Between a gripper's trigger and its toothed rack we need a moving link, carried by a size 9 guide carriage that hangs under a fixed frame.

Measure from the middle of the carriage's face, which looks down: x along the travel, z up. The carriage is 20 mm wide, with M3 threads 3 mm deep at x = ±8, y = ±7.5. The trigger hangs below on two M3 screws at x = ±6.5, y = 0. The rack lies above the frame with its underside at z = 15.5. It has M2 screws at x = -6.8 and 2.2 and 2.5 mm dowels at x = -12.3 and 7.7, all at y = 12.75. The fixed frame fills the space above the carriage out to y = 7.5.

Travel is 22 mm. The worst squeeze is 200 N along x, and the teeth then push the rack toward +y with 73 N. The rack's distance from its pinion must come right without setting. 250 a year, indoors.

The link has to reach from below the carriage, round its side, to a rack above it. An L of 6061 aluminium does that: a plate 3.5 mm thick under the carriage and a wall 4.5 mm thick beside it, 27.5 mm long. The tooth thrust bends the wall with 73 N x 18 mm = 1.3 N m, about 14 MPa, and puts about 26 MPa on the thinner plate at its foot.

A lip 2 mm high on the -y edge lies against the carriage's side. The thrust presses it there, so the lip, not the screws' clearance, sets the rack's distance. I mill that lip, the carriage's seat, the rack's seat and the dowel holes in one set-up.

Low button-head screws hold the carriage from below, in counterbores 1.8 mm deep, so the trigger can lie flat over them. With 1.7 mm left under the heads, M3 x 4 screws end 0.7 mm short of the threads' depth. The trigger's own two holes are tapped M3 between them.

CAD program (FreeCAD, mm):

```python
"""Slider."""

import math
import FreeCAD as App
import Part
from FreeCAD import Vector

PRESS = 0.02  # the holes that hold the dowel pins are reamed this much under size
SIDES = (-1, 1)
CLEAR = {2: 2.4, 2.5: 2.9, 3: 3.4, 4: 4.5}
COUNTERBORE = {2: 4.2, 2.5: 5, 3: 6}
MODULE = 0.8
PITCH = math.pi * MODULE
PINION_X = 30


class MGN9:
    width, height, along, across = 20, 10, 16, 15


FRAME_T = 5
DOWEL_D = 2.5
COLLAR_L = 0.5
TRIGGER_X = 23.5
SLIDER_X, SLIDER_T, SLIDER_Y, SLIDER_WALL = (-15, 12.5), 3.5, (-11.5, 15), 4.5
SLIDER_TOP, WALL_Y = MGN9.height + FRAME_T + COLLAR_L, SLIDER_Y[1] - SLIDER_WALL / 2
SLIDER_LIP, SLIDER_SINK = 2, 1.8  # the lip lies against the carriage's datum side, and takes the teeth's thrust
SLIDER_SCREWS = [(s * MGN9.along / 2, t * MGN9.across / 2) for s in SIDES for t in SIDES]  # they end 0.7 short of the carriage's 3 deep threads
TRIGGER_RACK_X, WALL_HOLE_L = PINION_X - 3.5 * PITCH - TRIGGER_X, 5
TRIGGER_RACK_SCREWS, TRIGGER_RACK_DOWELS = ([(TRIGGER_RACK_X + s * x, WALL_Y) for s in SIDES] for x in (4.5, 10))
TRIGGER_SCREWS = [(s * 6.5, 0) for s in SIDES]


def span(xs, ys, zs):
    """A box between three pairs of coordinates."""
    size = [max(p) - min(p) for p in (xs, ys, zs)]
    return Part.makeBox(*size, Vector(min(xs), min(ys), min(zs)))


def hole(x, y, radius, zs):
    """An upright cylinder between two heights, to cut a hole."""
    return Part.makeCylinder(radius, max(zs) - min(zs), Vector(x, y, min(zs)))


slider = span(SLIDER_X, SLIDER_Y, (-SLIDER_T, 0)).multiFuse([
    span(SLIDER_X, (SLIDER_Y[1] - SLIDER_WALL, SLIDER_Y[1]), (0, SLIDER_TOP)),
    span(SLIDER_X, (SLIDER_Y[0], -MGN9.width / 2 ), (0, SLIDER_LIP)),
]).removeSplitter()

through = (-SLIDER_T - 1, SLIDER_LIP + 1)
blind = (SLIDER_TOP - WALL_HOLE_L, SLIDER_TOP)
for x, y in SLIDER_SCREWS:
    slider = slider.cut(hole(x, y, CLEAR[3] / 2, through))
    slider = slider.cut(hole(x, y, COUNTERBORE[3] / 2, (-SLIDER_T, -SLIDER_T + SLIDER_SINK)))
for x, y in TRIGGER_SCREWS:
    slider = slider.cut(hole(x, y, 1.5, through))
for x, y in TRIGGER_RACK_SCREWS:
    slider = slider.cut(hole(x, y, 1, blind))
for x, y in TRIGGER_RACK_DOWELS:
    slider = slider.cut(hole(x, y, (DOWEL_D - PRESS) / 2, blind))

result = slider
Part.show(result)
```
